- Upper half of a clamp that keeps four live busbars from lifting between their main supports. One per cabinet, 800 a year.
- Datum: x from the clamp's middle, y from the frame's front, z from the bars' undersides.
- Bars: copper, 60 x 6, lying flat, with middles at y = 150, 230, 310 and 390.
- In a short circuit they shift up to 0.4 sideways with a force of 11 kN. The main supports take that force; this part must not.
- The lower half carries the bars and rises between them to z = 3. It has holes for M6 screws at y = 104 and 436.
- The bars weigh 9 kg together. Allow for a transport jolt of 2 g upward, 180 N.
- A copper tail lies on the neutral bar, up to x = -28.
- Indoors, 400 V; the part touches all four bars.

The cap bridges four bars of different potential, so it must insulate, and it needs grooves that would be slow to machine. Glass-filled polyester (BMC), compression-moulded, gives both in one piece.

It is a beam 354 long and 26 wide, which stays 15 from the copper tail. Over the bars it is 10 thick. Between its screws, 332 apart, the jolt causes 180 x 332/8/(26 x 10²/6) = 17 MPa, which is low for this material.

Four grooves, 3 deep, sit on the bars. The ridges between them reach down to half the bars' thickness and meet the lower half there, so tightening the screws does not bend the cap over the bars. The grooves are 63 wide. That leaves 1.5 on each side of a bar, well over its 0.4 of movement, and so the side forces never reach the clamp. The screw holes are 7.2 at the top and taper slightly for release.

CAD program (OpenSCAD, mm):

```openscad
// Bar cap.

$fn = 96;

DRAFT = 1;
LEAST_DRAFT = 0.5;
BAR_WIDE = 60;
BAR_THICK = 6;
MAIN_Y = [150, 230, 310, 390];
SUPPORT_BOLTS = [104, 436];
SUPPORT_WIDE = 26;
SUPPORT_END = 11;
SUPPORT_PLAY = 1.5;
SUPPORT_RADIUS = 4;
CAP_THICK = 10;
SUPPORT_GROOVE = BAR_THICK / 2;
SUPPORT_HOLE = 7.2;

eps = 0.01;

// A bar with rounded corners that narrows from z = base down to z = top.
module drafted_bar(base, top) {
    high = base - top;
    x = SUPPORT_WIDE / 2 - SUPPORT_RADIUS;
    y0 = SUPPORT_BOLTS[0] - SUPPORT_END + SUPPORT_RADIUS;
    y1 = SUPPORT_BOLTS[1] + SUPPORT_END - SUPPORT_RADIUS;
    hull()
        for (cx = [-x, x], cy = [y0, y1])
            translate([cx, cy, top])
                cylinder(h = high, r1 = SUPPORT_RADIUS - high * tan(DRAFT), r2 = SUPPORT_RADIUS);
}

// A bolt hole that narrows from z = base down to z = top.
module drafted_hole(base, top) {
    slope = tan(LEAST_DRAFT);
    translate([0, 0, top - eps])
        cylinder(h = base - top + 2 * eps,
                 r1 = SUPPORT_HOLE / 2 - (base - top + eps) * slope,
                 r2 = SUPPORT_HOLE / 2 + eps * slope);
}

// Half of the clamp that holds the four bars down between their main supports, from its back to the face with the grooves.
// The grooves are wider than a fault bends the bars, which leaves its side forces to the main supports.
module bar_clamp(base, top, groove) {
    groove_wide = BAR_WIDE + 2 * SUPPORT_PLAY;
    difference() {
        drafted_bar(base, top);
        for (y = MAIN_Y)
            translate([-SUPPORT_WIDE, y - groove_wide / 2, top - eps])
                cube([2 * SUPPORT_WIDE, groove_wide, groove + eps]);
        for (y = SUPPORT_BOLTS)
            translate([0, y, 0])
                drafted_hole(base, top);
    }
}

bar_clamp(BAR_THICK + CAP_THICK, SUPPORT_GROOVE, SUPPORT_GROOVE);
```
